This part is the elbow of a six-axis robot arm: it turns on the upper arm and carries the rolling forearm.

Datum: the elbow axis, along y; x points to the forearm, z up.

- Elbow reducer: seat at y = −42, register 140 mm, twelve M6 on a 155 mm circle.
- Its motor, on the same axis: seat at y = 18, spigot 80 mm, four M6 on 104 mm.
- Forearm reducer: axis 215 mm above the datum, along x; seat at x = 222, register 116 mm, twelve M5 on 141 mm.
- The forearm's belt motor hangs from a bracket on the left flank, at y = 74.
- A harness comes in below the forearm axis and must reach the belt room and the hollow reducer.
- Also fastened here: a harness junction in the throat (two M4, 48 mm apart); covers over the elbow motor (three M5, y = 48), the belt motor (three M4, y = 76) and the barrel's rear (four M4 on 132 mm, x = 22); an M6 earth screw on the left flank.
- A pad for equipment, also on the left flank, at y = 56: four M4, 18 by 26 mm apart.
- Loads: 1,300 N m peak about the elbow axis; 280 N m of overhung forearm at x = 222.
- Low mass, since the shoulder carries it. 60 a year.

Two reducers at right angles, a belt room and a cable route have to share one stiff, light body. I cast it in A356. At 60 a year a sand mould is affordable where a die isn't.

It is cast on its side and parts at y = 0, with 1.5° of draft on the cheeks. Cores form the belt room in the upper barrel and the open throat below. At mid-length the barrel's wall is 13 mm on its closed flank and 12 mm at the crown. A 36 mm hole leads the harness from throat to belt room, and a cored way passes the elbow motor's lead.

The outer milled faces carry 3 mm of stock. The barrel's two ends need more at the parting, because 1.5° of draft takes 2.1 mm over their half width of 80 mm: they slope from 5.1 mm at the parting to 3 mm at the flanks. From 3 mm at the parting only 0.9 mm would be left at the flanks, too little to mill clean, and without draft the pattern would tear the sand. Low on the rear end the cheeks stand out further, and leave up to 8 mm to mill. Reducer and motor registers are bored on one axis, because the motor's shaft plugs straight into the reducer. At peak torque each M6 screw's share is 1,300 / 0.0775 / 12 = 1.4 kN, held by friction. At a coefficient of 0.15 that takes 9.3 kN of preload, about all that class 8.8 gives, so these screws must be class 12.9. A shallow groove in the flank pad guides the motor bracket while the belt is tensioned.

The part in CadQuery (millimetres):

```python
"""Elbow housing."""

import math
import cadquery as cq

PITCH = {2.5: 0.45, 3: 0.5, 4: 0.7, 5: 0.8, 6: 1, 8: 1.25, 10: 1.5, 12: 1.75, 16: 2, 24: 3}
FIT = 0.05  # play of a spigot in its register
LEAD_IN = 0.5
DRAFT = 1.5
X, Y, Z = cq.Vector(1, 0, 0), cq.Vector(0, 1, 0), cq.Vector(0, 0, 1)


class Screws:
    """A pattern of screws: thread, length, clamped length, and the seats of their heads (z out of the work)."""

    def __init__(self, m, length, grip, at):
        self.m, self.length, self.grip, self.at = m, length, grip, at


def pos(x, y, z=0):
    return cq.Location(cq.Vector(x, y, z))


def facing(point, way, across=None):
    """A place at the point whose z looks the given way."""
    way = cq.Vector(way)
    return cq.Location(cq.Plane(cq.Vector(point), across or (Y if abs(way.x) > 0.9 else X), way))


def polar(r, angle):
    return r * math.cos(math.radians(angle)), r * math.sin(math.radians(angle))


def circle(at, pcd, count, start=0):
    return [at * pos(*polar(pcd / 2, start + 360 * k / count)) for k in range(count)]


def corners(x, y):
    return [(sx * x, sy * y) for sx, sy in ((1, 1), (-1, 1), (-1, -1), (1, -1))]


def over(z=0):
    """Turned over, at that height."""
    return cq.Location(cq.Vector(0, 0, z), cq.Vector(1, 0, 0), 180)


class Motor:
    """A servo motor: the mounting face is z = 0, the shaft points to -z."""

    def __init__(self, flange, spigot, bolts):
        self.flange = flange
        self.spigot = spigot  # diameter, height
        self.bolts = bolts  # thread, circle

    def mounting(self, at, length):
        return Screws(self.bolts[0], length, self.flange, circle(at * pos(0, 0, self.flange), self.bolts[1], 4, 45))


MEDIUM = Motor(10, (80, 3), (6, 104))
ELBOW_UP = 215
STOCK = 3  # left on a casting for machining
J3_REGISTER = 140
J4_REGISTER = 116
J3_FACE = -68
J4_FACE = 259
CHEEK = [(-96, -96, 95), (48, -96, 90), (168, 2, 150), (214, 96, 80), (214, 222), (14, 222), (14, 125), (-96, 45, 70)]
CHEEK_RIGHT, CHEEK_LEFT, SIDE_PAD, BARREL_FRONT, BARREL_REAR = -58, 48, 76, 222, 22
STOP_NOSE = [(-24, -86), (-16, -110, 4), (10, -110, 4), (18, -86)]  # meets a stop that narrows the range of J3
BARREL = [(BARREL_REAR - 2 * STOCK, 78, 78), (70, 83, 110), (125, 84, 121), (175, 82, 101), (BARREL_FRONT + 2 * STOCK, 80, 79)]  # x, half width, crown; the ends are then cut to their draft
THROAT = [(78, -32, 12), (230, -32), (230, 100), (150, 100, 12)]
THROAT_SIDES = (-42, 32)
GEAR_WINDOW = [(34, 126, 8), (199, 126, 8), (196, 188, 8), (170, 226, 8), (34, 205, 8)]
SIDE_COVER_FOOT = [(202, 84), (212, 152), (182, 240), (73, 258), (24, 215), (24, 102), (92, 64)]
J3_UNIT = facing((0, J3_FACE, 0), Y)
J3_MOTOR = facing((0, 18, 0), Y, -Z)
J3_LEAD = (facing((50, 44, -6), (0.82, -0.57, 0), Z), 26, 72)  # a cored way from the motor's recess to the throat, which passes the lead's plug: place, width, length
BELLY = [(8, 96, 6), (62, 68, 30), (88, 30, 4), (132, 112, 10), (199, 112, 8), (199, 180), (34, 180), (34, 118, 10)]
CLAMPING_HOLES = [facing((x, CHEEK_LEFT + STOCK, z), Y) for x, z in ((180, 56), (92, -48), (0, 104))]
JUNCTION = facing((120, -5, 45), (132, 0, -72), Y)  # on the throat's rear wall
JUNCTION_SCREWS = Screws(4, 30, 22, [JUNCTION * pos(x, 0, 22) for x in (-24, 24)])
J3_CASE_SCREWS = Screws(6, 25, 13, circle(J3_UNIT * over(13), 155, 12, 15))
J3_MOTOR_SCREWS = MEDIUM.mounting(J3_MOTOR, 20)
EQUIPMENT_PAD = facing((120, CHEEK_LEFT + 8, 22), Y)
J3_COVER_SCREWS = Screws(5, 20, 10, [facing((x, CHEEK_LEFT + 10, z), Y) for x, z in (polar(86, 108), polar(86, 190), polar(88, 333))])
J4_UNIT = facing((J4_FACE, 0, ELBOW_UP), -X)
J4_MOTOR_FACE = 172
J4_CASE_SCREWS = Screws(5, 25, 16, circle(J4_UNIT * over(21), 141, 12, 15))
BRACKET_THICK = 8
BRACKET_SEAT = SIDE_PAD - 2
J4_BRACKET_SCREWS = Screws(4, 25, 14, [facing((176, BRACKET_SEAT + 14, z), Y) for z in (102, 116)])
ELBOW_EARTH = Screws(6, 8, 1.5, [facing((148, SIDE_PAD + 1.5, 108), Y, -X)])
ELBOW_WAY = pos(176, 0, 100)
WAY_BORE = 36
REAR_COVER = facing((BARREL_REAR, 0, ELBOW_UP), -X)
REAR_SCREWS = Screws(4, 12, 4, circle(REAR_COVER * pos(0, 0, 4), 132, 4, 45))
SIDE_SCREWS = Screws(4, 12, 4, [facing((x, SIDE_PAD + 4, z), Y) for x, z in ((75, 232), (48, 112), (128, 92))])


def outline(points):
    """A closed wire from corners (x, y) or (x, y, radius)."""
    wire = cq.Wire.makePolygon([cq.Vector(p[0], p[1], 0) for p in points], close=True)
    for p in points:
        if len(p) > 2 and p[2]:
            corner = cq.Vector(p[0], p[1], 0)
            nearest = min(wire.Vertices(), key=lambda v: (v.Center() - corner).Length)
            wire = wire.fillet2D(p[2], [nearest])
    return wire


def rounded(width, height, radius=0, at=(0, 0)):
    return [(at[0] + x, at[1] + y, radius) for x, y in corners(width / 2, height / 2)]


def prism(points, on, length, taper=0):
    """Stands on the outline at that place, and narrows by the taper."""
    foot = outline(points)
    if taper:
        top = foot.offset2D(-abs(length) * math.tan(math.radians(taper)), "intersection")[0]
        solid = cq.Solid.makeLoft([foot, top.moved(pos(0, 0, length))], True)
    else:
        solid = cq.Solid.extrudeLinear(foot, [], cq.Vector(0, 0, length))
    return cq.Workplane(obj=solid.moved(on))


def turned(points, places):
    """Turned from a profile (radius, z), at each place."""
    profile = outline(points).moved(across_y(0))
    solid = cq.Solid.revolve(profile, [], 360, cq.Vector(0, 0, 0), cq.Vector(0, 0, 1))
    return cq.Workplane().newObject([solid.moved(at) for at in places])


def block(x0, x1, y0, y1, z0, z1):
    return cq.Workplane().box(x1 - x0, y1 - y0, z1 - z0, centered=False).translate((x0, y0, z0))


def boss(places, d, height):
    solid = cq.Solid.makeCylinder(d / 2, height)
    return cq.Workplane().newObject([solid.moved(at) for at in places])


def bore(places, d, depth, above=0):
    """Flat-bottomed holes from each place into the work, cleared for some way above it."""
    return boss([at * pos(0, 0, -depth) for at in places], d, depth + above)


def lead_in(at, d):
    """The chamfer at the mouth of a register."""
    return turned([(0, -LEAD_IN), (d / 2, -LEAD_IN), (d / 2 + LEAD_IN, 0), (0, 0)], [at])


def drilled(places, d, depth, thread=None):
    """Blind holes that end in the drill's point; thread is (diameter, depth)."""
    mouth = [(thread[0] / 2, 0), (thread[0] / 2, -thread[1]), (d / 2, -thread[1])] if thread else [(d / 2, 0)]
    return turned([(0, 0), *mouth, (d / 2, -depth), (0, -depth - 0.182 * d)], places)


def seats(screws, down=0):
    return [at * pos(0, 0, -down) for at in screws.at]


def some(screws, *which):
    return Screws(screws.m, screws.length, screws.grip, [screws.at[k] for k in which])


def tapped(screws, through=0):
    m, pitch = screws.m, PITCH[screws.m]
    if through:
        return bore(seats(screws, screws.grip), m, through)
    deep = math.ceil(screws.length - screws.grip + 1.5 * pitch)
    return drilled(seats(screws, screws.grip), round(m - pitch, 2), deep + math.ceil(2 * pitch), (m, deep))


def smooth(points, parts=3):
    """One closed curve through the points."""
    count = len(points)
    curve = cq.Edge.makeSpline([cq.Vector(*p) for p in points], periodic=True, parameters=list(range(count + 1)))
    knots = [count * k // parts for k in range(parts + 1)]
    return cq.Wire.assembleEdges([curve.trim(a, b) for a, b in zip(knots, knots[1:])])


def inset(points, by):
    """The points of an anticlockwise outline, moved inward."""
    moved = []
    for a, b, c in zip(points[-1:] + points, points, points[1:] + points[:1]):
        a, b, c = cq.Vector(*a), cq.Vector(*b), cq.Vector(*c)
        way = (c - b).normalized() + (b - a).normalized()
        moved.append((b + Z.cross(way.normalized()) * by).toTuple()[:2])
    return moved


def across_y(y):
    """The place at that y with coordinates (x, z); its normal is -y."""
    return facing((0, y, 0), -Y)


def barrel_section(x, half, crown, belly):
    return smooth([(x, half * c, ELBOW_UP + (crown if s > 0 else belly) * s) for c, s in (polar(1, 30 * k) for k in range(12))])


def barrel_plan():
    """The cast barrel from above: both ends lean from the parting, and keep their full stock at the flanks."""
    slope = math.tan(math.radians(DRAFT))
    more = STOCK + BARREL[-1][1] * slope  # stock at the parting
    rear, front = BARREL_REAR - more, BARREL_FRONT + more
    return [(rear, 0), (rear + 90 * slope, -90), (front - 90 * slope, -90), (front, 0), (front - 90 * slope, 90), (rear + 90 * slope, 90)]


def elbow_cores():
    """The room of the J4 belt drive, and the throat between the ribs."""
    sections = [barrel_section(x, half, crown, 66) for x, half, crown in ((34, 66, 70), (75, 70, 99), (125, 71, 109), (170, 70, 92), (199, 68, 78))]
    room = (
        cq.Workplane(obj=cq.Solid.makeLoft(sections))
        .union(boss([facing((-10, 0, ELBOW_UP), X)], 110, 270))
        .union(prism(GEAR_WINDOW, across_y(10), -100))
        .union(prism(BELLY, across_y(-44), -80))
    )
    throat = (
        prism(THROAT, across_y(THROAT_SIDES[0]), THROAT_SIDES[0] - THROAT_SIDES[1])
        .union(boss([ELBOW_WAY * pos(0, 0, -10)], WAY_BORE, 30))  # way of the harness
        .union(boss(J3_LEAD[:1], *J3_LEAD[1:]))
    )
    return room, throat


def elbow_casting():
    barrel = (
        cq.Workplane(obj=cq.Solid.makeLoft([barrel_section(x, half, crown, half) for x, half, crown in BARREL]))
        .intersect(prism(barrel_plan(), pos(0, 0, 120), 230))
    )
    return (
        prism(CHEEK, across_y(0), -CHEEK_RIGHT, DRAFT)
        .union(prism(CHEEK, across_y(0), -(CHEEK_LEFT + STOCK), DRAFT))
        .union(barrel)
        .union(prism([(*p, 5) for p in inset(SIDE_COVER_FOOT, -1)], across_y(0), -(SIDE_PAD + STOCK), DRAFT))
        .union(prism(STOP_NOSE, across_y(0), 14, 3))
        .union(prism(STOP_NOSE, across_y(0), -14, 3))
        .union(prism(rounded(36, 46, 5), EQUIPMENT_PAD * pos(0, 0, -10), 10, 4))
        .cut(block(0, 240, SIDE_PAD + STOCK, 100, 120, 360))
        .cut(turned([(0, 7), (66, 7, 3), (67.5, -CHEEK_RIGHT), (0, -CHEEK_RIGHT)], [facing((0, 0, 0), -Y) * pos(0, 0, 2)]))
        .cut(turned([(0, 21), (59, 21, 3), (60, CHEEK_LEFT + STOCK), (0, CHEEK_LEFT + STOCK)], [facing((0, 0, 0), Y)]))
    )


def bracket_groove():
    return prism(rounded(BRACKET_THICK + FIT, 46, 3.2, (J4_MOTOR_FACE + BRACKET_THICK / 2, 109)), across_y(BRACKET_SEAT), -4)


def make_elbow_housing():
    room, throat = elbow_cores()
    front = facing((BARREL_FRONT, 0, ELBOW_UP), X)
    elbow = (
        elbow_casting()
        .cut(room)
        .cut(throat)
        .cut(bore([J3_UNIT * over(26)], 172, 0, 30))
        .cut(bore([J3_UNIT * over(26)], J3_REGISTER, 36.5))
        .cut(tapped(J3_CASE_SCREWS))
        .cut(block(-120, 240, SIDE_PAD, 100, -120, 360))
        .cut(bore([facing((0, CHEEK_LEFT, 0), Y)], 196, 0, 10))
        .cut(bore([J3_MOTOR], 126, 0, 40))
        .cut(bore([J3_MOTOR], MEDIUM.spigot[0], 30))
        .cut(bracket_groove())
        .cut(bore(CLAMPING_HOLES, 9, 120))
    )
    for screws in (J3_MOTOR_SCREWS, J3_COVER_SCREWS, J4_BRACKET_SCREWS, some(SIDE_SCREWS, 1, 2), J4_CASE_SCREWS, REAR_SCREWS, JUNCTION_SCREWS, ELBOW_EARTH):
        elbow = elbow.cut(tapped(screws))
    elbow = (
        elbow.cut(tapped(some(SIDE_SCREWS, 0), through=16))
        .cut(drilled([EQUIPMENT_PAD * pos(x, y) for x, y in corners(9, 13)], 3.3, 11, (4, 8)))
        .cut(block(BARREL_FRONT, 260, -100, 100, 120, 360))
        .cut(bore([front], J4_REGISTER, 30))
        .cut(block(0, BARREL_REAR, -100, 100, 132, 360))
    )
    for at, d in ((J3_UNIT * over(26), J3_REGISTER), (J3_MOTOR, MEDIUM.spigot[0]), (front, J4_REGISTER)):
        elbow = elbow.cut(lead_in(at, d))
    return elbow


result = make_elbow_housing()
```
